Floor of a bench shaker. Datum: bench under the orbit's middle; x right, y rear, z up; mm.
- Cover: seam z 24, 260 × 307 (y −203 to 104), corners R22, walls 3. Its bosses, for 3.5 screws, end at (±114, −183, 43) and (±110, 64, 55).
- Iron drive frame on the floor. M4 screws enter it from below at (±58, −78) and (0, −20), and through 12 high feet at (±88, 62) and (±88, −148). Total weight 80 N.
- Supply 78 × 51 at (14, −139), M3 holes 55 apart in x.
- Driver board underside z 36.5, holes (−111, −81), (−111, −135), (−53, −135), (−53, −106).
- Snap-in switch facing down at (60, −186): hole 19.4 × 22, panel 2.
- Snap-in inlet, rear, x 86, z 44: hole 27.5 × 32, panel 3. The cover's rear wall has a notch for its mount, centred on x 86: 42.4 wide at the seam, sides leaning in 3°, top at z 64.2.
- Cable ties: (113, 30), (113, −70), (111, −145), (−113, 30).
- Warm motor above (0, −85).
- Mains inside; drips possible.
- 3,000 a year.

Mains parts sit on this floor, so I use flame-retardant ABS. The many bosses and cut-outs make it an injection moulding, with 2.5 mm general walls.

The floor is a sunk pan with its underside at z 12, level with the tops of the feet. Foot and frame screws clamp it against the iron, so the weight on that frame reaches the feet as compression.

Four towers rise to the cover's bosses. They are hollow from below, so that short 13 mm screws reach. A lip 1.4 mm wide and 2.5 mm high locates the cover at the seam.

The switch sits in the roof of a 40 × 26 mm finger pocket. The inlet stands in a rear upstand whose sides lean 3° for the mould, stiffened by two gussets.

A 6 mm kerb locates the supply and holds back spills. Seven 36 × 3 mm slots let air in under the motor, and slot pairs take the cable ties.

The model, in FreeCAD:

```python
"""Base."""

import math

import FreeCAD as App
import Part
from FreeCAD import Vector

WIDTH, FRONT, REAR, CORNER = 260, -203, 104, 22
SEAM = 24
WALL = 3
DRAFT = 1
LIP_W = 1.4
LIP_H = 2.5
BAND_H, NOSE_H, BASE_WALL, BASE_DRAFT = 4.5, 2, 2.5, 12  # the band narrows toward the front
FOOT_H = 12
PAN_W, PAN_FRONT, PAN_REAR, PAN_R = 248, -170, 98, 16  # sunk floor of the base
BASE_FILLET, NOSE_ROOT = BASE_WALL / 2, PAN_FRONT - 1.5  # the base's inside corners, and where its underside starts to rise
FLOOR, SHELF = FOOT_H + BASE_WALL, SEAM - BAND_H
TOWERS = [(s * x, y, z) for x, y, z in ((114, -183, 43), (110, 64, 55)) for s in (-1, 1)]  # where base and housing are screwed together
TOWER_D = 12.5
TOWER_BORE = 8
BOARD_BOSS_D = 6.4
BOARD_PILOT = 2.3
VENT_PITCH, VENT_COUNT, VENT_L, VENT_W = 7, 7, 36, 3  # under the motor
MAINS_TIES, STRAP_TIE, TIE_SPAN = [(113, 30), (113, -70), (111, -145)], (-113, 30), 7  # slot pairs for cable ties
KERB_W, KERB_H, KERB_PLAY, KERB_FRONT = 1.5, 6, 0.3, PAN_FRONT + 2  # locates the power supply and keeps spills from it
POCKET_L, POCKET_W = 40, 26.4  # finger room round the power switch
CRANKS = [(0, 22), (-85, -55), (85, -55)]  # the drive's cranks; the motor's belt turns the first
FEET = [(s * 88, y) for y in (62, -148) for s in (-1, 1)]
DRIVE_SCREWS = [(-58, -78), (58, -78), (0, -20)]
BELT_CENTRES = 107
MOTOR_AT = (0, CRANKS[0][1] - BELT_CENTRES)
SUPPLY_AT = (14, -139)
SUPPLY_L = 78
SUPPLY_W = 51
SUPPLY_HOLES = 55
SWITCH_AT, SWITCH_CUT, SWITCH_PANEL = (60, -186), (19.2, 22), 2  # it rocks from side to side, so that a finger from the front meets one end only
INLET_X = 86
INLET_Z = 44
INLET_CUT = (27.5, 32)
UPSTAND_W, UPSTAND_TOP, UPSTAND_FACE, UPSTAND_LEAN = 42, 64, REAR - 0.5, 3
GUSSET = [(PAN_REAR - 15, FLOOR - 1), (PAN_REAR - 3, FLOOR - 1), (PAN_REAR - 1, SHELF + 0.5), (UPSTAND_FACE - 2, SHELF + 1.5), (UPSTAND_FACE - 2, UPSTAND_TOP - 4), (UPSTAND_FACE - 4.5, UPSTAND_TOP - 4), (PAN_REAR - 14, SHELF + 1.5)]  # seen from the side
GUSSET_PITCH, GUSSET_T, GUSSET_DRAFT, GUSSET_FILLET = 35, 2.4, 0.6, BASE_WALL / 4
DRIVER_AT = (-82, -108)
DRIVER_Z = 36.5
DRIVER_HOLES = [(-29, 27), (-29, -27), (29, -27), (29, 2)]
M3_CLEAR = 3.4
M4_CLEAR = 4.5
SUPPLY_SCREWS = [(SUPPLY_AT[0] + s * SUPPLY_HOLES / 2, SUPPLY_AT[1]) for s in (-1, 1)]
DRIVER_BOSSES = [(DRIVER_AT[0] + x, DRIVER_AT[1] + y) for x, y in DRIVER_HOLES]


def draft(height, angle=DRAFT):
    """How far a drafted wall leans over its height."""
    return height * math.tan(math.radians(angle))


def rounded(x, y, z, length, width, radius):
    """A level rounded rectangle, centred on a point."""
    a, b, r = length / 2, width / 2, radius
    c = r * (1 - math.sqrt(0.5))
    points = [
        (r - a, -b), (a - r, -b), (a - c, c - b),
        (a, r - b), (a, b - r), (a - c, b - c),
        (a - r, b), (r - a, b), (c - a, b - c),
        (-a, b - r), (-a, r - b), (c - a, c - b),
    ]
    p = [Vector(x + u, y + v, z) for u, v in points]
    edges = []
    for i in (0, 3, 6, 9):
        edges.append(Part.LineSegment(p[i], p[i + 1]).toShape())
        edges.append(Part.Arc(p[i + 1], p[i + 2], p[(i + 3) % 12]).toShape())
    return Part.Wire(edges)


def slot(x, y, z, length, width):
    """A level slot along Y, centred on a point."""
    r = width / 2
    h = length / 2 - r
    a, b = Vector(x + r, y - h, z), Vector(x + r, y + h, z)
    c, d = Vector(x - r, y + h, z), Vector(x - r, y - h, z)
    return Part.Wire([
        Part.LineSegment(a, b).toShape(),
        Part.Arc(b, Vector(x, y + h + r, z), c).toShape(),
        Part.LineSegment(c, d).toShape(),
        Part.Arc(d, Vector(x, y - h - r, z), a).toShape(),
    ])


def loft(*wires):
    """A solid with straight walls between two outlines."""
    return Part.makeLoft(list(wires), True, True)


def prism(points, direction):
    """A polygon, extruded."""
    return Part.Face(Part.makePolygon(points + points[:1])).extrude(direction)


def trapezoid(x, z, width, lean, depth):
    """A block from the rear edge forward that narrows up to the top of the upstand."""
    a = width / 2
    b = a - draft(UPSTAND_TOP - z, lean)
    points = [(x - a, z), (x + a, z), (x + b, UPSTAND_TOP), (x - b, UPSTAND_TOP)]
    return prism([Vector(u, REAR, v) for u, v in points], Vector(0, -depth, 0))


def touches(edge, shape):
    """Whether the middle of an edge lies on a shape."""
    middle = edge.valueAt((edge.FirstParameter + edge.LastParameter) / 2)
    return shape.distToShape(Part.Vertex(middle))[0] < 0.01


def plan(inset, z):
    """The outline of housing and base at their seam."""
    return rounded(0, (FRONT + REAR) / 2, z, WIDTH - 2 * inset, REAR - FRONT - 2 * inset, CORNER - inset)


def pan(inset, z):
    """The outline of the sunk floor."""
    return rounded(0, (PAN_FRONT + PAN_REAR) / 2, z, PAN_W - 2 * inset, PAN_REAR - PAN_FRONT - 2 * inset, PAN_R - inset)


def base_form(inset):
    """The solid form of the base under the seam, or of the room inside it."""
    side = WALL if inset else 0
    shelf_z, floor_z = SHELF + inset, FOOT_H + inset
    form = loft(plan(side + draft(SEAM - shelf_z, BASE_DRAFT), shelf_z), plan(side, SEAM))
    if inset:
        form = form.makeFillet(BASE_FILLET, [e for e in form.Edges if e.CenterOfMass.z < shelf_z + 0.01])
    # the underside rises toward the front
    nose = [(NOSE_ROOT, SHELF), (FRONT, SEAM - NOSE_H), (FRONT, SHELF)]
    form = form.cut(prism([Vector(-WIDTH, y, z + inset) for y, z in nose], Vector(2 * WIDTH, 0, 0)))
    sunk = loft(pan(inset + draft(shelf_z - floor_z, BASE_DRAFT), floor_z), pan(inset, shelf_z))
    form = form.fuse(sunk).removeSplitter()
    shelf = [f for f in form.Faces if len(f.Wires) == 2][0]
    rim = min(shelf.Wires, key=lambda w: w.BoundBox.DiagonalLength)
    form = form.makeFillet(BASE_FILLET + inset, rim.Edges)
    return form.makeFillet(BASE_FILLET + BASE_WALL - inset, [e for e in form.Edges if e.CenterOfMass.z < floor_z + 0.01])


def base_pockets():
    """The hollows of the towers and board bosses and the pocket of the power switch, open from below."""
    pockets = []
    for x, y, z in TOWERS:
        pockets.append(Part.makeCone(TOWER_BORE / 2 + 0.8, TOWER_BORE / 2, z - FOOT_H, Vector(x, y, FOOT_H - BASE_WALL)))
    for x, y in DRIVER_BOSSES:
        pockets.append(Part.makeCone(2, 1.75, DRIVER_Z - FOOT_H - 10, Vector(x, y, FOOT_H)))
    grow = draft(BAND_H, 2 * DRAFT)
    pocket = loft(
        rounded(*SWITCH_AT, SHELF, POCKET_L + 2 * grow, POCKET_W + 2 * grow, 3 + grow),
        rounded(*SWITCH_AT, SEAM, POCKET_L, POCKET_W, 3),
    )
    pockets.append(pocket.makeFillet(SWITCH_PANEL / 2, [e for e in pocket.Edges if e.CenterOfMass.z > SEAM - 0.01]))
    return pockets


base = base_form(0).cut(base_form(BASE_WALL))

# locating lip
lip = loft(plan(WALL - LIP_W, SEAM), plan(WALL - LIP_W + draft(LIP_H), SEAM + LIP_H))
lip = lip.cut(loft(plan(WALL, SEAM), plan(WALL - draft(LIP_H), SEAM + LIP_H)))
base = base.fuse(lip).removeSplitter()

# upstand for the inlet, with a round root on the shelf
back, ledge = UPSTAND_FACE - WALL - 0.2, SHELF + BASE_WALL
section = [(back - 1.5, ledge), (UPSTAND_FACE - 1, SHELF + 1), (UPSTAND_FACE, SEAM), (UPSTAND_FACE, UPSTAND_TOP), (back + 0.4, UPSTAND_TOP), (back, ledge)]
upstand = prism([Vector(INLET_X - UPSTAND_W, y, z) for y, z in section], Vector(2 * UPSTAND_W, 0, 0))
root = Vector(INLET_X, back, ledge)
upstand = upstand.makeFillet(BASE_FILLET, [e for e in upstand.Edges if (e.CenterOfMass - root).Length < 0.01])
upstand = upstand.common(trapezoid(INLET_X, SHELF, UPSTAND_W + 0.5, UPSTAND_LEAN, 2 * WALL))
base = base.fuse(upstand).removeSplitter()

# its two gussets, with round roots
flank = prism([Vector(INLET_X - UPSTAND_W, y, z) for y, z in GUSSET], Vector(2 * UPSTAND_W, 0, 0))
gussets = [flank.common(trapezoid(INLET_X + s * GUSSET_PITCH / 2, FOOT_H, GUSSET_T, GUSSET_DRAFT, UPSTAND_W)) for s in (-1, 1)]
joined = base.fuse(gussets).removeSplitter()
roots = [e for e in joined.Edges if any(touches(e, g) for g in gussets) and touches(e, base)]
base = joined.makeFillet(GUSSET_FILLET, roots)

inlet = Part.makeBox(INLET_CUT[0], 4 * WALL, INLET_CUT[1], Vector(INLET_X - INLET_CUT[0] / 2, UPSTAND_FACE - 2 * WALL, INLET_Z - INLET_CUT[1] / 2))
base = base.cut(inlet)

for x, y, z in TOWERS:
    root = SEAM - NOSE_H if y < PAN_FRONT else FOOT_H + 1
    base = base.fuse(Part.makeCone(TOWER_D / 2 + (z - root) / 55, TOWER_D / 2, z - root, Vector(x, y, root)))
    base = base.cut(Part.makeCylinder(2, BASE_WALL + 1, Vector(x, y, z - BASE_WALL - 1)))

for x, y in DRIVER_BOSSES:
    base = base.fuse(Part.makeCone(BOARD_BOSS_D / 2 + 0.4, BOARD_BOSS_D / 2, DRIVER_Z - FLOOR + 1, Vector(x, y, FLOOR - 1)))
    base = base.cut(Part.makeCone(BOARD_PILOT / 2 - 0.05, BOARD_PILOT / 2 + 0.05, 11, Vector(x, y, DRIVER_Z - 11)))

# roof of the switch's pocket
roof_l, roof_w, roof_r = POCKET_L + 2 * SWITCH_PANEL, POCKET_W + 2 * SWITCH_PANEL, 3 + SWITCH_PANEL
lean = draft(NOSE_H + SWITCH_PANEL)
roof = loft(
    rounded(*SWITCH_AT, SEAM - NOSE_H, roof_l, roof_w, roof_r),
    rounded(*SWITCH_AT, SEAM + SWITCH_PANEL, roof_l - 2 * lean, roof_w - 2 * lean, roof_r - lean),
)
base = base.fuse(roof).removeSplitter()
base = base.cut(base_pockets())

# kerb round the power supply; the pan's wall closes its front
kerb_foot, kerb_top = FLOOR - 0.5, FLOOR + KERB_H
kerb_depth = SUPPLY_AT[1] + SUPPLY_W / 2 + KERB_PLAY - KERB_FRONT
outside, inside = [], []
for z in (kerb_foot, kerb_top):
    lean = draft(z - kerb_foot)
    a = SUPPLY_L / 2 + KERB_PLAY + KERB_W - lean
    front, rear = KERB_FRONT + lean, KERB_FRONT + kerb_depth + KERB_W - lean
    corners = [(-a, front), (a, front), (a, rear), (-a, rear), (-a, front)]
    outside.append(Part.makePolygon([Vector(SUPPLY_AT[0] + x, y, z) for x, y in corners]))
for z in (FLOOR - 0.25, kerb_top):  # its inside corners widen from a point at the foot
    lean = draft(z - kerb_foot)
    inside.append(rounded(SUPPLY_AT[0], KERB_FRONT, z, SUPPLY_L + 2 * (KERB_PLAY + lean), 2 * (kerb_depth + lean), lean))
kerb = loft(*outside).cut(loft(*inside))
base = base.fuse(kerb).removeSplitter()

# holes and slots in the floor
grow = draft(BASE_WALL)
holes = []
for places, diameter in ((FEET + DRIVE_SCREWS, M4_CLEAR), (SUPPLY_SCREWS, M3_CLEAR)):
    for x, y in places:
        holes.append(Part.makeCone(diameter / 2, diameter / 2 + grow, BASE_WALL, Vector(x, y, FOOT_H)))
slots = [(MOTOR_AT[0] + (i - (VENT_COUNT - 1) / 2) * VENT_PITCH, MOTOR_AT[1], VENT_L, VENT_W) for i in range(VENT_COUNT)]
slots += [(x + s * TIE_SPAN / 2, y, 6, 2) for x, y in MAINS_TIES + [STRAP_TIE] for s in (-1, 1)]
for x, y, length, width in slots:
    holes.append(loft(slot(x, y, FOOT_H, length, width), slot(x, y, FLOOR, length + 2 * grow, width + 2 * grow)))
base = base.cut(holes)

switch_l, switch_w = SWITCH_CUT[0] + 0.2, SWITCH_CUT[1]
base = base.cut(Part.makeBox(switch_l, switch_w, SWITCH_PANEL, Vector(SWITCH_AT[0] - switch_l / 2, SWITCH_AT[1] - switch_w / 2, SEAM)))

result = base
Part.show(result)
```
